A drone's front arm folds through 118° and should snap home at both ends. Design the fixed half of that detent, one shape for left and right.

It sits on a round boss, 10.55 mm across, whose top face is the datum. A slot 2.7 mm wide and 1.7 mm deep runs right across the boss and has to stop the part from turning. A 4.96 mm steel pin passes through the middle. Around it turns the arm's barrel, with a bore that narrows from 10.6 mm at the datum to 10.5 mm at 3 mm above it.

From above a spring presses an acetal follower down with 28 to 37 N. Its ridge runs right across: 1.2 mm high, 0.3 mm wide at the tip, with 40° flanks. The follower's flat face rests about 3.5 mm above the datum when home. With the arm on its two stops, the ridge stands 31° to either side of the slot. The arm must be pressed against each stop, without play. Greased; 100,000 a year.

To press the arm on its stop, the ridge must never reach the bottom of its groove. I cut the two grooves at 27° to either side of the slot, 4° beyond where the ridge comes to rest. The ridge then stays on a flank, and the spring keeps turning the arm against its stop. Being symmetrical, the cam suits both hands.

The disc is 10.2 mm across and 3 mm thick, with a 5.1 mm bore. The grooves match the ridge's flanks and are 1 mm deep, so with a 1.2 mm ridge the follower's flat face never comes down on the cam. A key 2.6 mm wide and 1.6 mm deep fills the boss's slot; its edges are chamfered to find it.

It is injection moulded in PA6-GF30, a hard partner for acetal. Two flats, 4.5 mm from the axis, keep the gate's scar clear of the barrel. One takes the gate; the other only keeps the disc symmetrical. Key and grooves are the same after half a turn, so the cam goes in either way round.

The part in build123d (millimetres):

```python
"""Front cam. Its grooves lie just beyond each end of the fold, so that the ridge presses the arm against its stop."""

import math
from build123d import *

DRAFT = 1.2
PIN_DRAFT = 0.7
PIN_D = 5
PIN_PLAY = 0.1
LEAD_IN = 0.3
CAM_D = 10.2
CAM_T = 3
CAM_KEY = (2.6, 1.6)
GROOVE_DEPTH = 1
RIDGE_H = 1.2
RIDGE_TIP = 0.3
RAMP = 40
PRELOAD_ANGLE = 4
GATE_FLAT = 4.5
FRONT_FOLD = 118
CUT = Mode.SUBTRACT
UP = (Align.CENTER, Align.CENTER, Align.MIN)


def tan(degrees):
    return math.tan(math.radians(degrees))


def both(half):
    """The whole of a plan that is given for x >= 0."""
    return [*half, *[(-x, y) for x, y in reversed(half) if x]]


def box_plan(x0, x1, y0, y1):
    return [(x0, y0), (x1, y0), (x1, y1), (x0, y1)]


def inset(points, by):
    """A polygon with each side moved inward."""
    ring = [Vector(p) for p in points]
    turn = math.copysign(1, sum(a.cross(b).Z for a, b in zip(ring, ring[1:] + ring[:1])))
    normals = [Vector(0, 0, turn).cross(b - a).normalized() for a, b in zip(ring, ring[1:] + ring[:1])]
    return [tuple(p + (m + n) * (by / (1 + m.dot(n))))[:2] for p, m, n in zip(ring, normals[-1:] + normals, normals)]


def outline(points, blend=0):
    """A closed wire through the points, its corners blended over that length, or each over its own."""
    ring = [Vector(p) for p in points]
    if not blend:
        return Wire.make_polygon(ring)
    blends = blend if isinstance(blend, list) else [blend] * len(ring)
    toward = lambda k, m: ring[k] + (ring[m] - ring[k]).normalized() * min(blends[k], 0.4 * (ring[m] - ring[k]).length)
    edges = []
    for k, corner in enumerate(ring):
        after = (k + 1) % len(ring)
        if blends[k]:
            edges += [Edge.make_bezier(toward(k, k - 1), corner, toward(k, after))]
        edges += [Edge.make_line(toward(k, after), toward(after, k))]
    return Wire(edges)


def lofted(sections, blend=0, ruled=True):
    return Solid.make_loft([outline(s, blend) for s in sections], ruled)


def drafted(plan, z0, z1, draft=DRAFT, blend=0, on=Plane.XY):
    """A prism with that plan at z0, which leans in toward z1."""
    ends = ((plan, z0), (inset(plan, abs(z1 - z0) * tan(draft)), z1))
    return lofted([[on.from_local_coords((*p, z)) for p in points] for points, z in ends], blend)


def block(x0, x1, y0, y1, z0, z1, draft=0, blend=0, on=Plane.XY):
    return drafted(box_plan(x0, x1, y0, y1), z0, z1, draft, blend, on)


def peg(x, y, root, tip, d, draft=PIN_DRAFT, on=Plane.XY):
    """A round boss or core pin, d across at its tip."""
    start = Plane(on.from_local_coords((x, y, root)), x_dir=on.x_dir, z_dir=on.z_dir * math.copysign(1, tip - root))
    length = abs(tip - root)
    return Solid.make_cone(d / 2 + length * tan(draft), d / 2, length, start) if draft else Solid.make_cylinder(d / 2, length, start)


def hole(x, y, z0, z1, d, on=Plane.XY):
    return peg(x, y, z0, z1, d, 0, on)


def along_x(profile, reach=60):
    """A profile (y, z) drawn right across the body."""
    return lofted([[(x, y, z) for y, z in profile] for x in (-reach, reach)])


FACING_LEFT = Plane.YZ  # sketches read (y, z), and their height is x


def vee(tip_z, height, angle=0):
    """The follower's ridge, or a groove of the cam, right across."""
    half = RIDGE_TIP / 2
    spread = half + height / tan(RAMP)
    return drafted([(-half, tip_z), (half, tip_z), (spread, tip_z + height), (-spread, tip_z + height)], -7, 7, 0, on=Plane(Rot(0, 0, angle) * FACING_LEFT.location))


def gate_flats(angle):
    """One takes the gate; its twin keeps the piece symmetrical."""
    return [block(GATE_FLAT, CAM_D, -CAM_D / 2, CAM_D / 2, -RIDGE_H, CAM_T + 1, on=Plane(Rot(0, 0, angle + turn))) for turn in (0, 180)]


def detent_cam(grooves):
    width, depth = CAM_KEY
    with BuildPart() as cam:
        Cylinder(CAM_D / 2, CAM_T, align=UP)
        add(along_x(both([(width / 2, 0), (width / 2, LEAD_IN - depth), (width / 2 - LEAD_IN, -depth)]), CAM_D / 2) & hole(0, 0, -depth, 0, CAM_D - 0.4))
        add([*[vee(CAM_T - GROOVE_DEPTH, RIDGE_H, angle) for angle in grooves], *gate_flats(90)], mode=CUT)
        Hole((PIN_D + PIN_PLAY) / 2)
    return cam.part


half = 90 - FRONT_FOLD / 2 - PRELOAD_ANGLE

result = detent_cam((half, -half))
```
